To change a sander's endless belt, one end of the head must be freed and the belt passed through the gap below it. This part fills that gap while the machine works.

Datum: axis of a clamping lever's vertical M12 screw, at the top of a steel anchor.

- Anchor: 57 mm wide and 76 mm long, with a T-slot 14 mm wide open at its top and running through to the side.
- Above: a forked lug 38 mm wide and 19 mm thick, its underside nominally 30.25 mm up. The true gap differs from head to head.
- The part leaves sideways with the screw, by hand.
- Nearest wall: 42 mm from the axis.
- Load: 1,250 N from the drum, plus the clamping force; no visible give.
- 300 a year.

Since the gap varies, the height has to be easy to adjust. A plain round spacer can be faced on a lathe to suit its own head, until it just slips in by hand. Nominal height is 30.25 mm. Facing only shortens it, so a blank of that height would be loose under a head that hangs any higher. The blanks are therefore turned 32.25 mm high, as the model shows them. That leaves 2 mm to face off at the nominal gap, and serves a head that hangs nearly 2 mm higher.

I turn it from C45 bar, 57.15 mm in diameter. That is wide enough to bear on more than 20 mm of the anchor at each side of the T-slot, and it covers the lug's full width. It stays well inside the 42 mm to the wall. At this section, 1,250 N changes its height by less than 0.0001 mm, so the joint is as stiff as its neighbours.

A 13.5 mm hole takes the lever's screw, so screw, spacer and nut come out as one handful. Chamfered edges help it in, and zinc plating keeps it from rusting. Facing takes both off one end, so that edge is chamfered again and the bare end oiled.

The model, in FreeCAD:

```python
"""Lock spacer, as a blank with stock. Faced to the gap under its own head as that hangs free, so it slips in; the drum is then set level at its bearings."""

import FreeCAD as App
import Part
from FreeCAD import Vector

CLEAR = {3: 3.4, 4: 4.5, 5: 5.5, 6: 6.6, 8: 9, 10: 11, 12: 13.5, 14: 15.5, 16: 17.5, 20: 22}  # ISO 273, medium
SILL_Z = 942
LOCK_Z = 1004
ANCHOR_H = 31.75
SPACER_D = 57.15
FACING_STOCK = 2  # comes off at the nominal gap; a higher head needs some of it

high = LOCK_Z - SILL_Z - ANCHOR_H + FACING_STOCK
lead = 1

spacer = Part.makeCylinder(SPACER_D / 2, high)
rims = [e for e in spacer.Edges if isinstance(e.Curve, Part.Circle)]
spacer = spacer.makeChamfer(lead, rims)
hole = Part.makeCylinder(CLEAR[12] / 2, high + 2, Vector(0, 0, -1))

result = spacer.cut(hole)
Part.show(result)
```
